Four of these hold the legs of a spraying drone under its body plate. The datum is the point where the leg's axis meets the plate's underside.

- Leg: tube of 18 mm, leaning 24 degrees from upright, its foot outboard. Its top end lies 13.8 mm down the axis.
- A 3 mm hole crosses the leg fore and aft, 24 mm down the axis.
- Plate: 2 mm thick, with two holes for M4 screws put in from above, 1 mm and 14 mm inboard of the datum.
- Two M4 button heads, 7.6 mm across and 2.2 mm high, stand out under the plate and must stay clear: one 19.5 mm straight outboard of the datum, the other 3.9 mm outboard and 15.7 mm toward the drone's nearer end, front or rear.
- A hard landing on one side brings 200 N upward and 350 N sideways through each leg. A second tie lower down takes the bending.
- The leg must come out for repair and go back in the same place.
- Spray mist and vibration. 240 a year.

The leg leans, so the body is a 24 mm round along the leg's axis with its top cut at 24 degrees to lie flat on the plate. It reaches 42 mm down and takes 28 mm of the tube in an 18.1 mm bore.

A lug points inboard and does two jobs. At the top it gives metal for the M4 thread 14 mm inboard. Lower down it is slit by a 40 mm saw and drawn together by one M3 screw. The other M4 hole stops about 5 mm above the bore, so neither weakens the other.

A 3 mm spring pin through socket and leg keeps the leg's height and turn, whether or not the clamp slackens.

Milling from 6061-T6 needs no tooling. Bore and body are cut along the leg's axis, and the slanted top is then milled on an angle plate. Anodising protects it from the mist.

The part in FreeCAD (millimetres):

```python
"""Leg socket: origin on the datum, z up the leg's leaning axis, x outboard."""

import FreeCAD as App
import Part
from FreeCAD import Vector
from math import atan2, cos, pi, radians, sin, sqrt

M3 = 3
M4 = 4
M3_CLEAR = 3.4
PLATE_T = 2
FLOOR_Z = 522
SOCKET_PLAY = 0.1
LUG_W, LUG_FILLET, SLIT = 12, 6.2, 1.5
TUBE_D = 18
SPLAY = 24
SKID_Z = 15
LEG_L = 528
LEG_START = 11
LEG_RUN = (FLOOR_Z - PLATE_T - SKID_Z) / cos(radians(SPLAY))
LEG_SOCKET_D, LEG_SOCKET_L, LEG_LUG, LEG_SCREW, LEG_SCREW_Z, LEG_BOLT_XS, LEG_TAP = 24, 42, 20.5, 16.5, -35, (-14, -1), 8
LEG_SEAT = LEG_RUN - LEG_START - LEG_L
SAW_D, SAW_X, SAW_Z = 40, -27, -28  # where the slitting saw stops in the leg socket
LEG_PIN_D = 3
LEG_PIN_L = 24
SOCKET_PIN_Z = -24


def rod(d, start, end):
    """A round rod between two points."""
    way = Vector(*end) - Vector(*start)
    return Part.makeCylinder(d / 2, way.Length, Vector(*start), way)


def holes(d, points, z0, z1, plane):
    """Cylinders for holes along the plane's normal."""
    return [Part.makeCylinder(d / 2, z1 - z0, Vector(x, y, z0)).transformed(plane.toMatrix()) for x, y in points]


def seat(d, depth, mouth, lead=0.5):
    """A bore with a lead-in, sunk upwards from the height of its mouth."""
    cone = Part.makeCone(d / 2 + lead, d / 2, lead, Vector(0, 0, mouth))
    return cone.fuse(Part.makeCylinder(d / 2, depth - lead, Vector(0, 0, mouth + lead)))


def pin_hole(z):
    """Across the leg's axis, for the spring pin that places the socket on its leg."""
    return rod(LEG_PIN_D, (0, -LEG_PIN_L / 2 - 1, z), (0, LEG_PIN_L / 2 + 1, z))


def lugged(d, reach, z):
    """A round section with a clamp lug that points along -x."""
    r, w, corner = d / 2, LUG_W / 2, 1
    # centre of the fillet between the round and the lug
    fy = w + LUG_FILLET
    fx = -sqrt((r + LUG_FILLET) ** 2 - fy ** 2)
    k = r / (r + LUG_FILLET)
    middle = (atan2(-fy, -fx) - pi / 2) / 2
    bevel = corner * (1 - cos(pi / 4))

    def flank(side):
        """One side of the lug, from the round to the lug's end."""
        on_round = Vector(fx * k, side * fy * k, z)
        on_fillet = Vector(fx + LUG_FILLET * cos(middle), side * (fy + LUG_FILLET * sin(middle)), z)
        on_lug = Vector(fx, side * w, z)
        corner_start = Vector(-reach + corner, side * w, z)
        on_corner = Vector(-reach + bevel, side * (w - bevel), z)
        corner_end = Vector(-reach, side * (w - corner), z)
        return [
            Part.Arc(on_round, on_fillet, on_lug).toShape(),
            Part.LineSegment(on_lug, corner_start).toShape(),
            Part.Arc(corner_start, on_corner, corner_end).toShape(),
        ]

    end = Part.LineSegment(Vector(-reach, w - corner, z), Vector(-reach, corner - w, z)).toShape()
    barrel = Part.Arc(Vector(fx * k, -fy * k, z), Vector(r, 0, z), Vector(fx * k, fy * k, z)).toShape()
    return Part.Face(Part.Wire(flank(1) + [end] + flank(-1)[::-1] + [barrel]))


level = App.Placement(Vector(0, 0, 0), App.Rotation(Vector(0, 1, 0), SPLAY))

part = lugged(LEG_SOCKET_D, LEG_LUG, -LEG_SOCKET_L).extrude(Vector(0, 0, LEG_SOCKET_L + 12))
part = part.cut(Part.makeBox(80, 80, 40, Vector(-40, -40, 0)).transformed(level.toMatrix()))
part = part.cut(seat(TUBE_D + SOCKET_PLAY, LEG_SOCKET_L - LEG_SEAT, -LEG_SOCKET_L))

saw = Part.makeCylinder(SAW_D / 2, SLIT, Vector(SAW_X, -SLIT / 2, SAW_Z), Vector(0, 1, 0))
saw = saw.fuse(Part.makeBox(SAW_D, SLIT, 40, Vector(SAW_X - SAW_D / 2, -SLIT / 2, SAW_Z - 40))).removeSplitter()
part = part.cut(saw)

part = part.cut(rod(M3_CLEAR, (-LEG_SCREW, 0, LEG_SCREW_Z), (-LEG_SCREW, -LUG_W, LEG_SCREW_Z)))
part = part.cut(rod(M3, (-LEG_SCREW, 0, LEG_SCREW_Z), (-LEG_SCREW, LUG_W, LEG_SCREW_Z)))
part = part.cut(pin_hole(SOCKET_PIN_Z))

for hole in holes(M4, [(x, 0) for x in LEG_BOLT_XS], -LEG_TAP, 0, level):
    part = part.cut(hole)
for hole in holes(3.3, [(x, 0) for x in LEG_BOLT_XS], -LEG_TAP - 1.5, 0, level):
    part = part.cut(hole)

result = part.removeSplitter()
Part.show(result)
```
